- Outer right side of a counter-top rice machine. Datum: y back from the walls' front edge, z up from the bench.
- Fits a 4 mm gap between the frame and a pan flange; the flange ends at y 184. The pan's floor is at z 23.2, with a 1.5 mm inside bend.
- Fixings: M3 at y 12, 88, 164, z 30.5; flush M4 at (69, 130), (69, 188), (8, 319); M4 cap stud at (93, 243.2).
- A rocker switch, frame 17.8 × 32.4, sits at (140, 89) on a 48 × 66 plate 2.5 mm inside the wall. Its M3 screws, 22 above and below, must be reached from outside.
- Holds a 2.7 × 15 mm lid switch, top at (56, 338), with two 1.1 mm wires leading to (106, 212). A hopper passes 0.8 mm from the inner face.
- Room: y −3 to 200, z 22 to 350; from z 79 up, a front cover ends at y −0.5.
- Wiped daily; 300 a year.

The gap fixes the thickness, so I rout the wall from 4 mm ABS sheet, which wipes clean and needs no mould at 300 a year.

The lower edge stays at z 24.7, just clear of the pan's bend, and ramps down to z 22 behind the flange. The top is one arc of 385 mm radius with its crest at z 348. The outer edges are rounded to 1 mm.

Three M4 holes are countersunk to 9 mm, which leaves 1.75 mm of straight hole under the heads. The switch opening is 35 × 56 mm: tall enough for a driver on both M3 screws, yet smaller than the plate behind, which covers it.

With only 0.8 mm to the hopper, the lid switch and its wires must lie inside the wall. A groove 3 mm wide and 2.5 deep takes them down to the drive bay and leaves 1.5 mm of skin outside. The switch stands only 0.2 mm proud.

CAD program (build123d, mm):

```python
"""Right wall."""

from math import cos, radians, sqrt, tan
from build123d import *

SHEET, BEND_R = 1.2, 1.5                       # the pan's sheet and its inside bend
WALL, DEPTH, WALL_EDGE_R = 4, 200, 1           # side walls
CREST_Y, CREST_Z, TOP_R = 120, 348, 385        # the arc along the top of the walls
FOOT_H = 22
FLOOR = FOOT_H + SHEET
TABLE_Y = -3
FLANGE_END = 184
FLANGE_SCREWS_Y, BASE_SCREW_Z = (12, 88, 164), 30.5
WALL_SCREW_Y, WALL_SCREWS_Z = 69, (130, 188)
ROD_D = 8
CROSS_ROD = (8, 319)
WALL_SCREWS = [CROSS_ROD] + [(WALL_SCREW_Y, z) for z in WALL_SCREWS_Z]
TIE_ROD_Y = 93
SWITCH_Y, SWITCH_Z, SWITCH_OPENING = 140, 89, (35, 56, 6)
DECK_TOP = 40
CHANNEL_TOP = 231
HOPPER_SLOPE = 42
HOPPER_FOOT_Y = 73.5
TIE_ROD = (TIE_ROD_Y, CHANNEL_TOP + (TIE_ROD_Y - HOPPER_FOOT_Y) * tan(radians(HOPPER_SLOPE)) - ROD_D / 2 / cos(radians(HOPPER_SLOPE)))
LID_REED_Y = 56
LID_REED_TOP = 338
GROOVE_W = 3
GROOVE_DEPTH = 2.5
GROOVE = [(LID_REED_Y, LID_REED_TOP), (LID_REED_Y, 312), (106, 262), (106, 212)]
CLEAR, SUNK = {3: 3.4, 4: 4.5, 5: 5.5}, {3: 6.8, 4: 9}
CUT = Mode.SUBTRACT


def wall_top(y):
    return CREST_Z - TOP_R + sqrt(TOP_R**2 - (y - CREST_Y) ** 2)


def side_wall(switch):
    """Drawn in the side view: x is the depth, y the height, and z = WALL the outside."""
    low, ramp = FLOOR + BEND_R, FLANGE_END + 1
    with BuildPart() as wall:
        with BuildSketch() as side:
            with BuildLine():
                Polyline((0, wall_top(0)), (0, DECK_TOP + 4), (TABLE_Y, DECK_TOP), (TABLE_Y, low), (ramp, low),
                         (ramp + low - FOOT_H, FOOT_H), (DEPTH, FOOT_H), (DEPTH, wall_top(DEPTH)))
                ThreePointArc((DEPTH, wall_top(DEPTH)), (CREST_Y, CREST_Z), (0, wall_top(0)))
            make_face()
            for corner, radius in (((0, DECK_TOP + 4), 6), ((ramp, low), 4), ((DEPTH, wall_top(DEPTH)), 3)):
                fillet(side.vertices().sort_by_distance(corner)[0], radius)
            if switch:
                with Locations((SWITCH_Y, SWITCH_Z)):
                    RectangleRounded(*SWITCH_OPENING, mode=CUT)
        extrude(amount=WALL)
        fillet(wall.faces().sort_by(Axis.Z)[-1].edges(), WALL_EDGE_R)
        with Locations((0, 0, WALL)):
            with Locations(WALL_SCREWS):
                CounterSinkHole(CLEAR[4] / 2, SUNK[4] / 2, counter_sink_angle=90)
            with Locations(TIE_ROD):
                Hole(CLEAR[4] / 2)
            with Locations([(y, BASE_SCREW_Z) for y in FLANGE_SCREWS_Y]):
                Hole(CLEAR[3] / 2)
    return wall.part


def wall_groove():
    """The bed of the lid switch and its wires, down into the drive bay."""
    with BuildSketch() as bed:
        with BuildLine():
            FilletPolyline(GROOVE, radius=10)
        trace(line_width=GROOVE_W)
        with Locations(GROOVE[0], GROOVE[-1]):
            Circle(GROOVE_W / 2)
    return bed.sketch


with BuildPart() as wall:
    add(side_wall(switch=True))
    extrude(wall_groove(), amount=GROOVE_DEPTH, dir=(0, 0, 1), mode=CUT)

result = wall.part
```
